- The upper arm of a toy figure, posed by hand at the shoulder. It carries an elbow that rolls about the arm's length.
- Datum: the shoulder axis, with z = 0 on the body's shoulder face, outward positive.
- Body: a 5.15 mm socket runs from z = 0 to -5.5, with open room behind for a catch. The body's rim, at its widest 19 mm from the shoulder axis, stands out to z = 2.2, and the arm swings past it.
- Elbow: a clip 5.1 mm long with a 2.3 mm bore, which grips best when spread by 0.2 mm. With the arm pointing forward, the clip's middle is 33.1 mm ahead of the shoulder axis and 3.6 above it, at z = 5. It mustn't slide off the end.
- Load: about 1.5 N mm at the shoulder, from the arm's weight and 2 g in the hand. It must hold still in any pose over 200° of swing.
- Clicks on by thumb, without tools.
- 100,000 a year.

The shoulder must both snap and rub. A slit post, 5.1 mm across, goes through the socket, and its barbs catch behind it. The post starts deep inside a hollow shoulder cap, so its halves are 8 mm long though the socket is only 5.5. Going in, they bend by 0.36 mm each, a strain of 1.5 x 1.67 x 0.36 / 8² = 1.4%, which ABS stands.

Just before the barbs, each half has a small pad that stays pressed in by 0.1 mm. The pads give the friction, about 2.4 N mm by estimate against the 1.5 needed. This is to be tested, since plastic relaxes.

The arm is a 5.2 mm barrel, cored by two pockets from one side. It passes the body's rim with 5 - 2.6 - 2.2 = 0.2 mm to spare, so a push inward can make it brush. It ends in a 2.5 mm pin, which spreads the clip by its 0.2 mm. The pin is 5.3 mm long, so the clip can turn, and a 4.3 mm cap keeps it on.

CAD program (CadQuery, mm):

```python
"""Left upper arm, about the shoulder axis: it points forward along -x, y is up and z outward. The body's shoulder face, the brief's z = 0, is at z = 24 here."""

from math import radians, tan
import cadquery as cq

WALL = 1.2
DRAFT, LEAST_DRAFT = 0.8, 0.6
SHUT_OFF, BLADE = 3, 1  # edges along which a mould's halves shut lean so far from the pull; the tip of the steel that forms a barb is so thick, less the 0.45 that the friction pad takes
PLAY = 0.2  # running fits, on the diameter and along the axis
PRELOAD = 0.2
SHOULDER_Z = 24
SHOULDER_CATCH_Z = 18.5
POST_D, BARB_WIDTH, BARB_LENGTH, SPLIT = 5.1, 1.8, 1.7, 1.2
SHOULDER_BORE, SHOULDER_BARB, SHOULDER_PAD = 5.15, 0.36, 1.2
ARM_D, ARM_OFFSET, ARM_Z, ARM_LENGTH = 5.2, 3.6, 29, 30.5
CLIP_PIN_D = 2.5
CLIP_WIDTH = 5.1
CAP_D = 4.3


def turned(profile, plane="XZ"):
    """A profile of (radius, height) revolved about the plane's y axis."""
    return cq.Workplane(plane).polyline(profile).close().revolve(360, (0, 0), (0, 1))


def boss(d, z0, z1, draft=DRAFT, lead=0):
    """A round boss or hole that is d across at z0 and narrows toward z1; lead chamfers that end."""
    r = d / 2 - abs(z1 - z0) * tan(radians(draft))
    end = [(r, z1 - lead * (1 if z1 > z0 else -1)), (r - lead, z1)] if lead else [(r, z1)]
    return turned([(0, z0), (d / 2, z0), *end, (0, z1)])


def level(z):
    return cq.Workplane("XY", origin=(0, 0, z))


def barb_windows(through, catch, flat=POST_D / 2 - 0.33):
    """The room under a post's two barbs, outside the flats of their stems. It narrows toward them, and the mould's halves shut on its free sides."""
    spread = 2 * (through - catch) * tan(radians(SHUT_OFF))
    windows = (
        level(through)
        .pushPoints([(-flat - BLADE / 2, 0), (flat + BLADE / 2, 0)])
        .rect(BLADE + spread, BARB_WIDTH + 0.2 + spread)
        .extrude(catch - through, taper=SHUT_OFF)
    )
    stem = level(catch).rect(2 * flat, POST_D).extrude(through - catch, taper=LEAST_DRAFT)
    return windows.cut(stem)


def split_post(root, catch, windows, barb, nose, pad):
    """A slit post with two barbs on x that catch at z = catch and ramp down to nose; barb, nose and pad stand so far out from its side.
    Windows let the mould form the barbs, and the friction pads under them."""
    r, end = POST_D / 2, catch - BARB_LENGTH
    barbs = turned([
        (0, catch + SHOULDER_PAD),
        (r + pad, catch + SHOULDER_PAD),
        (r + pad, catch),
        (r + barb, catch),
        (r + barb, catch - 0.3),
        (r + nose, end),
        (0, end),
    ]).intersect(level(end).rect(2 * POST_D, BARB_WIDTH).extrude(root - end))
    slit = level(end).rect(SPLIT, 2 * (r + 0.3)).extrude(root - end, taper=DRAFT)
    return (
        boss(POST_D, root + 0.1, end, draft=LEAST_DRAFT, lead=0.4)
        .cut(windows)
        .union(barbs)
        .cut(boss(POST_D - 2.6, end, root))
        .cut(slit)
    )


# x is the radius and y runs out along the arm
ARM_AXIS = cq.Plane(origin=(0, ARM_OFFSET, ARM_Z), xDir=(0, 1, 0), normal=(0, 0, 1))
ARM_POST_TURN = -30
ARM_FLOOR_Z = 26.4

base = SHOULDER_Z + 0.1
arm = turned([(0, base), (7.2, base), (7.1, base + 1.5), (6.3, ARM_Z), (5.6, 31), (5, 31.6), (0, 31.6)])
arm = arm.union(cq.Workplane("YZ", origin=(-3.5, ARM_OFFSET, ARM_Z)).circle(3.9 / 2).extrude(-5.5))
arm = arm.union(
    level(ARM_Z)
    .polyline([(-3.5, 1.6), (-7.1, 1.6), (-6.4, 3.6), (-4.7, 5.6), (-3.5, 5.6)])
    .close()
    .extrude(base - ARM_Z, taper=LEAST_DRAFT)
)

# The arm's round link, cored from one side by two pockets
r = ARM_D / 2
start, end = 8.8, ARM_LENGTH
link = turned([(0, start), (r - 0.5, start), (r, start + 0.7), (r, end - 0.7), (r - 0.5, end), (0, end)], ARM_AXIS)
pockets = (11, ARM_LENGTH - 2)
middle = sum(pockets) / 2
pocket_length = middle - 0.55 - pockets[0]
link = link.cut(
    cq.Workplane("XY", origin=(-middle, ARM_OFFSET, ARM_Z - r))
    .rarray(pocket_length + 1.1, 1, 2, 1)
    .rect(pocket_length, 2.8)
    .extrude(r + 1.1, taper=DRAFT)
)
arm = arm.union(link)

end = ARM_LENGTH + CLIP_WIDTH + PLAY
arm = arm.union(turned([
    (0, ARM_LENGTH),
    (CLIP_PIN_D / 2, ARM_LENGTH),
    (CLIP_PIN_D / 2, end),
    (CAP_D / 2, end),
    (CAP_D / 2, end + 1),
    (CAP_D / 2 - 0.3, end + 1.3),
    (0, end + 1.3),
], ARM_AXIS))

arm = arm.cut(boss(8.2, 31.6, ARM_FLOOR_Z + WALL))
arm = arm.cut(turned([(0, base), (5.9, base), (5.3, ARM_FLOOR_Z), (0, ARM_FLOOR_Z)]))
rib = level(ARM_FLOOR_Z + 1).rect(1.1, 8.6).extrude(30.6 - ARM_FLOOR_Z - 1)
arm = arm.union(rib.rotate((0, 0, 0), (0, 0, 1), ARM_POST_TURN))

play = (SHOULDER_BORE - POST_D) / 2  # the post is free in its socket but for the pads at its springy end
catch = SHOULDER_CATCH_Z - 0.1
windows = barb_windows(ARM_FLOOR_Z + WALL, catch)
post = split_post(ARM_FLOOR_Z, catch, windows, barb=play + SHOULDER_BARB, nose=-0.1, pad=play + PRELOAD / 2)
arm = arm.cut(windows.rotate((0, 0, 0), (0, 0, 1), ARM_POST_TURN))
arm = arm.union(post.rotate((0, 0, 0), (0, 0, 1), ARM_POST_TURN))

result = arm
```
